- Fixed strip beside the rear door of a cleaning robot. The door hangs on it, and the battery isolator sits in it.
- Datum: x from the centreline (right is negative), z from the floor. Outer face flush with the door's.
- Free width: from the side cover's seam at x −358 to the door's edge at x −288. Free height: from the deck at z 470 up to the rear cover at about z 746.
- Frame posts behind: M6 threads at x −330, z 520 and 700, 4 mm behind the outer face.
- Two hinges at z 560 and 660, each with M4 screws at x −304, 9 mm above and below its middle.
- Isolator: 22 mm neck at x −325, z 610, body 50 mm across inside.
- Door: about 4 kg, its centre 300 mm from the hinges.
- White like the door. 300 a year.

The posts stand 4 mm behind the outer face, so the strip is 4 mm thick. It is cut from aluminium 5052-H32, flat, and powder coated white to match the door beside it.

It is 66 mm wide, with 2 mm of gap to the seam and to the door's edge. That is enough for the isolator's 22.3 mm hole with over 30 mm from its centre to either edge.

The door pulls on the upper hinge with 4 × 9.81 × 0.3 / 0.1 = 118 N, shared by two M4 screws. They go into clinch nuts in 5.4 mm holes, so the door can be hung from outside with nobody behind. The isolator sits between the two hinges, where its body clears the nuts.

Two 8 mm holes take the M6 screws into the posts. The 1 mm of play all round lets the fitter set the gap to the door before tightening.

The part in CadQuery (millimetres):

```python
"""Tail jamb."""

import math
import cadquery as cq

SIDES = (1, -1)  # left, right
TAIL = 1456
SEAM_X = 358
BELT = [(0, 515), (724, 649), (1510, 752)]  # y, z of the line between the lower and the upper covers
PANEL_HOLE = 8
BUTTON_HOLE = 22.3
TAIL_T = 4
TAIL_SCREW_Z = (520, 700)
JAMB_X = -289
TAIL_HINGE_Z = (560, 660)
ISOLATOR_AT = (-325, 610)
CLINCH = {4: (5.4, 7.9, 2), 6: (8.7, 11, 4)}  # self-clinching nuts in sheet: hole, body, height
DECK_Z = 470
POST_X = 330
HINGE_BOLT = (15, 9)


def belt_z(y):
    """Height of the belt line at y."""
    arc = cq.Edge.makeThreePointArc(*[cq.Vector(*p) for p in BELT])
    center = arc.arcCenter()
    return center.y + math.sqrt(arc.radius() ** 2 - (y - center.x) ** 2)


def tail_sheet(x0, x1, hinge_side):
    """The tail between x0 and x1, with the holes for its hinge leaves."""
    top = belt_z(TAIL)
    return (
        cq.Workplane("XZ", origin=(0, TAIL - TAIL_T, 0))
        .polyline([(x0, DECK_Z), (x1, DECK_Z), (x1, top), (x0, top)])
        .close()
        .extrude(-TAIL_T)
        .edges("|Y")
        .fillet(3)
        .pushPoints([(JAMB_X + hinge_side * HINGE_BOLT[0], z + s * HINGE_BOLT[1]) for z in TAIL_HINGE_Z for s in SIDES])
        .hole(CLINCH[4][0])
    )


jamb = (
    tail_sheet(2 - SEAM_X, JAMB_X - 1, -1)
    .pushPoints([(-POST_X, z) for z in TAIL_SCREW_Z])
    .hole(PANEL_HOLE)
    .pushPoints([ISOLATOR_AT])
    .hole(BUTTON_HOLE)
)

result = jamb
```
